We need the flexible part of a robot's vacuum cup: it seals on a panel, shortens as air is drawn out, and lifts. 8,000 a year.

Heights are from the underside of the metal fitting's foot, up positive.
- Fitting: foot 45.8 mm across, 0 to 1 mm; spigot 43.4 mm across above it, up to 6.2. A central recess, 22.6 mm across, reaches up to 4.4 and leads to the air port. A filter washer, 18.5 mm across with a 14 mm bore, is pressed in above the recess, its underside at 4.4; the cup must stand behind it and leave its bore open.
- Two-piece clamp ring, closed from the sides after the fitting is in: bore 52 mm from 0 to 1.1, and 54 mm from 1.9 to 4.7. Its underside is at −0.6.

It must lift 167 N at 60 kPa and hold 226 N at 90 kPa, shorten by 20 mm, follow panels 8° out of square, and let go when vented. Parts may be oily, at 0 to 70 °C. The work may lie up to 42 mm below the datum, and cups stand at 100 mm centres. Fitters push it on by hand.

167 N at 60 kPa needs a working circle of 59.5 mm. The waist's 2 mm wall has a middle diameter of 61.1 mm, which gives 176 N before the rubber's own spring is taken off. One and a half folds provide the stroke, and a rim 3.7 mm thick keeps them round.

NBR stands the oil. The cup is compression moulded, with slides for the waist and the collar's outside.

The collar is 55 mm outside. Its groove leaves 4 mm of rubber beside the foot, which the ring squeezes to 3.1 mm; the bead above, up to 6 mm thick, would have to force its way through that gap. The mouth is 46 mm wide and tapers in over 2.9 mm, so the 45.8 mm foot enters by hand. To leave the mould the neck stretches 47/43, or 9%.

A 22 mm boss with a 15 mm air hole stands in the fitting's recess, 0.1 mm below the filter washer, and keeps it from dropping out. Four ribs under the roof, 1.8 mm deep, keep that hole open against the panel, so venting frees it. Four lugs under the rim stop the folded faces from sticking.

The part in build123d (millimetres):

```python
"""Bellows cup. Heights are from the lip, up positive; the underside of the fitting's foot, the brief's datum, is at 32.7."""

from build123d import *

HEIGHT = 50.3  # lip to port face
LIP_D = 77.4
LIP_EDGE = 1
LIP_SOLE_D = 76.2  # where the lip first touches
LIP_LAND = 0.3
WAIST_CORNER_D = 60  # where the two cones would meet
WAIST_Z = 10.3
WAIST_R = 4
UNDER_RIM_D = 77
RIM_D = 82.2
RIM_Z = 18.7
RIM_H = 4.1
LEDGE_D = 77.2
SHOULDER_D = 61.4
SHOULDER_Z = 32
INNER_WAIST_CORNER_D = 53.4  # leaves a wall of 2.1 in the fold and 1.4 near the lip's edge
INNER_WAIST_R = 6
FOLD_CORNER_D = 76.2  # inside of the rim
FOLD_R = 1.5
ROOF_D = 44
ROOF_Z = 29.2
STOP_BORE = 48  # a heavier ring under the collar and the clamp ends the stroke
STOP_D = 61
STOP_Z = 28
STOP_R = 2
COLLAR_D = 55
COLLAR_BORE = 43
COLLAR_Z = 37
COLLAR_MOUTH_D = 46  # wider than the fitting's foot
COLLAR_LEAD = 2.9  # so long that the collar spreads under a hand's push and does not roll in
FLOOR_Z = 31.6  # leaves the foot room to pass the collar's bead
GROOVE_D = 47
GROOVE_TOP = 33.8
GROOVE_R = 0.5
BOSS_D = 22
BOSS_STEM_D = 20.4
AIR_HOLE_D = 15
DIMPLE_D = 6
DIMPLE_PCD = 35
DIMPLE_DEPTH = 1
LUGS = 4  # and as many ribs and dimples
LUG_W = 5
LUG_H = 0.5
LUG_FOOT_Z = 14
LUG_END_D = 80
RIB_W = 3
RIB_H = 0.6  # under the stop ring
RIB_BORE = AIR_HOLE_D + 1  # the ribs run on under the roof to the air hole


def corners(sketch, *points):
    """The sketch's vertices at these points."""
    return [sketch.vertices().sort_by_distance((*p, 0))[0] for p in points]


def cup_outside():
    """The cup's outer half section, filled to the axis: lip, waist, rim, cone, shoulder and collar."""
    waist = (WAIST_CORNER_D / 2, WAIST_Z)
    with BuildSketch() as section:
        Polygon((0, 0), (LIP_SOLE_D / 2, 0), (LIP_D / 2, LIP_EDGE), waist, (UNDER_RIM_D / 2, RIM_Z),
                (RIM_D / 2, RIM_Z), (RIM_D / 2, RIM_Z + RIM_H), (LEDGE_D / 2, RIM_Z + RIM_H),
                (SHOULDER_D / 2, SHOULDER_Z), (COLLAR_D / 2, SHOULDER_Z), (COLLAR_D / 2, COLLAR_Z), (0, COLLAR_Z), align=None)
        fillet(corners(section, waist), WAIST_R)
    return section.sketch


def cup_room():
    """Half section of the room inside the bellows; the wall thins toward the lip's edge."""
    waist = (INNER_WAIST_CORNER_D / 2, WAIST_Z)
    fold = (FOLD_CORNER_D / 2, RIM_Z + RIM_H / 2)
    eaves = (STOP_D / 2, STOP_Z)
    with BuildSketch() as section:
        Polygon((0, 0), (LIP_SOLE_D / 2 - LIP_LAND, 0), waist, fold, eaves, (STOP_BORE / 2, STOP_Z), (ROOF_D / 2, ROOF_Z), (0, ROOF_Z), align=None)
        fillet(corners(section, waist), INNER_WAIST_R)
        fillet(corners(section, fold), FOLD_R)
        fillet(corners(section, eaves), STOP_R)
    return section.sketch


def cup_neck():
    """Half section of the recess between collar and boss, undercut on both sides."""
    groove = [(GROOVE_D / 2, FLOOR_Z), (GROOVE_D / 2, GROOVE_TOP)]
    stem = [(BOSS_STEM_D / 2, GROOVE_TOP), (BOSS_STEM_D / 2, FLOOR_Z)]
    with BuildSketch() as section:
        Polygon(*groove, (COLLAR_BORE / 2, GROOVE_TOP), (COLLAR_BORE / 2, COLLAR_Z - COLLAR_LEAD), (COLLAR_MOUTH_D / 2, COLLAR_Z),
                (BOSS_D / 2, COLLAR_Z), (BOSS_D / 2, GROOVE_TOP), *stem, align=None)
        fillet(corners(section, *groove, *stem), GROOVE_R)
    return section.sketch


def cup_lug():
    """Keeps the underside of the fold from sticking to the lip's back; it runs out above the waist."""
    slope = (UNDER_RIM_D - WAIST_CORNER_D) / 2 / (RIM_Z - WAIST_Z)
    foot = WAIST_CORNER_D / 2 + (LUG_FOOT_Z - WAIST_Z) * slope
    with BuildPart() as lug:
        with BuildSketch(Plane.XZ):
            Polygon((foot - LUG_H / 2, LUG_FOOT_Z), (UNDER_RIM_D / 2 + LUG_H, RIM_Z - LUG_H), (LUG_END_D / 2, RIM_Z - LUG_H),
                    (LUG_END_D / 2, RIM_Z + LUG_H), (UNDER_RIM_D / 2, RIM_Z + LUG_H), align=None)
        extrude(amount=LUG_W / 2, both=True)
    return lug.part


def cup_rib():
    """From the air hole across the stop ring: holds the roof off the work, and leaves the air a way to and from the closed fold."""
    with BuildPart() as rib:
        with BuildSketch(Plane.XZ):
            Polygon((RIB_BORE / 2, ROOF_Z + RIB_H), (RIB_BORE / 2 + RIB_H, STOP_Z - RIB_H),
                    (STOP_D / 2 + 2 * RIB_H, STOP_Z - RIB_H), (STOP_D / 2, ROOF_Z + RIB_H), align=None)
        extrude(amount=RIB_W / 2, both=True)
    return rib.part


outside, room, neck, lug, rib = cup_outside(), cup_room(), cup_neck(), cup_lug(), cup_rib()
with BuildPart() as cup:
    with BuildSketch(Plane.XZ):
        add(outside)
        add([room, neck], mode=Mode.SUBTRACT)
        Rectangle(AIR_HOLE_D, 2 * HEIGHT, mode=Mode.SUBTRACT)
    revolve(axis=Axis.Z)
    with BuildSketch(Plane.XY.offset(FLOOR_Z)):
        with PolarLocations(DIMPLE_PCD / 2, LUGS):
            Circle(DIMPLE_D / 2)
    extrude(amount=-DIMPLE_DEPTH, mode=Mode.SUBTRACT)
    with PolarLocations(0, LUGS):
        add(lug)
        add(rib)

result = cup.part
```
